Between a floor jack's steel saddle and the car's painted jacking point there must be something soft that grips. It sits in a round cup of 49 mm inside diameter, with a 4 mm radius between floor and wall. The wall is unbroken up to 5 mm above the floor; above that, four lugs reach 9 mm. In the middle of the floor lies a pin head, 18 mm in diameter and 3 mm high, which turns relative to the cup.

The car must touch the soft face before it touches the lugs, but the face may stand no more than 15 mm above the floor, because the jack has to stay low. Rated load is 24.5 kN. Oil, grease and brake cleaner get on it. Users replace it without tools, and it must stay in when the jack is carried upside down. 20,000 a year, plus spares.

Oil decides the rubber: NBR. It is compression moulded in one piece, with shallow shapes that leave the mould easily.

The disc is 50.2 mm in diameter, so the 49 mm cup squeezes it by 0.6 mm all round. That holds it upside down without glue, and it can still be prised out. Its lower edge is rounded by 5 mm, more than the cup's corner, so it sits flat on the floor.

The body is 10.5 mm high and the ribs add 1 mm, so the face stands 2.5 mm above the lugs. Full load over the cup's area is 24,500 / 1,886 = 13 MPa, a lot for rubber, which is why the cup's wall has to confine it.

A hollow 22 mm wide and 5.5 mm deep keeps the rubber off the pin's head. Three rings and a cross, 1.2 mm wide, give grip in every direction.

The part in CadQuery (millimetres):

```python
"""Pad."""

import cadquery as cq

SADDLE_D = 55
SADDLE_T = 3
SADDLE_BEND = 4
SADDLE_HEAD_D = 18
SADDLE_HEAD_T = 3
PAD_H, PAD_RIB, PAD_RINGS, PAD_TIGHT = 10.5, 1, (8, 15, 21), 1.2


def rod(d, start, end):
    return cq.Workplane("XY", origin=(0, 0, start)).circle(d / 2).extrude(end - start)


pad = (
    rod(SADDLE_D - 2 * SADDLE_T + PAD_TIGHT, 0, PAD_H)
    .faces("<Z").edges().fillet(SADDLE_BEND + 1)
    .faces(">Z").edges().fillet(1.5)
)

top = cq.Workplane("XY", origin=(0, 0, PAD_H))
ribs = top.rect(2 * PAD_RINGS[-1], 1.2).extrude(PAD_RIB)
ribs = ribs.union(top.rect(1.2, 2 * PAD_RINGS[-1]).extrude(PAD_RIB))
for radius in PAD_RINGS:
    ribs = ribs.union(top.circle(radius + 0.6).circle(radius - 0.6).extrude(PAD_RIB))

pad = pad.union(ribs)
pad = pad.cut(rod(SADDLE_HEAD_D + 4, 0, SADDLE_HEAD_T + 2.5))  # room for the pin's head

result = pad
```
